- Job: joins a sheet block to its shackle and lets the block turn under it.
- Datum: underside of the block's steel head piece, which is 7.9 mm thick with a 10 mm bore. The post hangs the block from this face.
- Shackle: 5 mm pin, axis 18.0 mm above the datum; 10.4 mm between the eyes.
- An M4 set screw comes in radially 4.0 mm above the datum. It must be able to stop the swivel with the shackle pin in line with the screw or square to it.
- Room under the head piece: 15 mm across and 3 mm deep, with rope running below.
- Load: 4.0 kN straight pull.
- Salt water, never oiled.
- 2,000 a year.

This is a headed pin in tension that must also turn, so I turn it from 316 bar, cross drill it and polish it.

The shank is 9.9 mm, which runs in the 10 mm bore and fits between the shackle's eyes. The weakest section is at the 5.2 mm cross hole, where 28 mm² is left: 4,000 / 28 = 143 MPa. The post ends 6.5 mm beyond the pin's axis, leaving 3.9 mm of steel past the hole, with a 0.8 mm chamfer for assembly.

A 14 mm flange, 2 mm thick, bears under the head piece. Its ring of contact outside the bore is 75 mm², so it presses at 53 MPa, and it stays inside the space above the rope.

Two drilled dimples, 4.2 mm across and 90 degrees apart, take the M4 screw's tip. With the screw backed out, the post turns freely.

The model, in FreeCAD:

```python
"""Head post."""

from math import radians, tan

import FreeCAD as App
import Part
from FreeCAD import Vector

PIN_HOLE = 5.2
HEAD_RIVET_Z = 45
HEAD_HEIGHT = 7.938
POST_D = 9.9
FLANGE_D, FLANGE, POST_LENGTH = 14, 2, 24.5
DIMPLE_D, DIMPLE = 4.2, 2  # seats for the swivel lock
HEAD_FLOOR = HEAD_RIVET_Z - HEAD_HEIGHT / 2
SHACKLE_Z = 59

ORIGIN = Vector(0, 0, 0)
X_AXIS, Y_AXIS, Z_AXIS = Vector(1, 0, 0), Vector(0, 1, 0), Vector(0, 0, 1)


def turned(profile):
    """Solid of revolution about Z from a half section of (radius, z) points."""
    points = [Vector(r, 0, z) for r, z in profile]
    face = Part.Face(Part.makePolygon(points + points[:1]))
    return face.revolve(ORIGIN, Z_AXIS, 360)


def drill_shape(d, depth):
    """What a drill takes out, downward from z = 0."""
    return turned([(0, 0), (d / 2, 0), (d / 2, -depth), (0, -depth - d / 2 / tan(radians(59)))])


def post_profile(d, head_d, head, length):
    """Half section of a swivel post: z = 0 is the face of its head that bears."""
    r = d / 2
    return [(0, -head), (head_d / 2, -head), (head_d / 2, 0), (r, 0), (r, length - 0.8), (r - 0.8, length), (0, length)]


def make_post(d, head_d, head, length, cross_hole, hole_d):
    post = turned(post_profile(d, head_d, head, length))
    hole = Part.makeCylinder(hole_d / 2, 2 * d, Vector(0, -d, cross_hole), Y_AXIS)
    return post.cut(hole)


HEAD_POST = (POST_D, FLANGE_D, FLANGE, POST_LENGTH, SHACKLE_Z - HEAD_FLOOR, PIN_HOLE)

dimple = drill_shape(DIMPLE_D, DIMPLE)
post = (
    make_post(*HEAD_POST)
    .cut(dimple.rotated(ORIGIN, X_AXIS, 90).translated(Vector(0, -POST_D / 2, HEAD_HEIGHT / 2)))
    .cut(dimple.rotated(ORIGIN, Y_AXIS, 90).translated(Vector(POST_D / 2, 0, HEAD_HEIGHT / 2)))
)

result = post
Part.show(result)
```
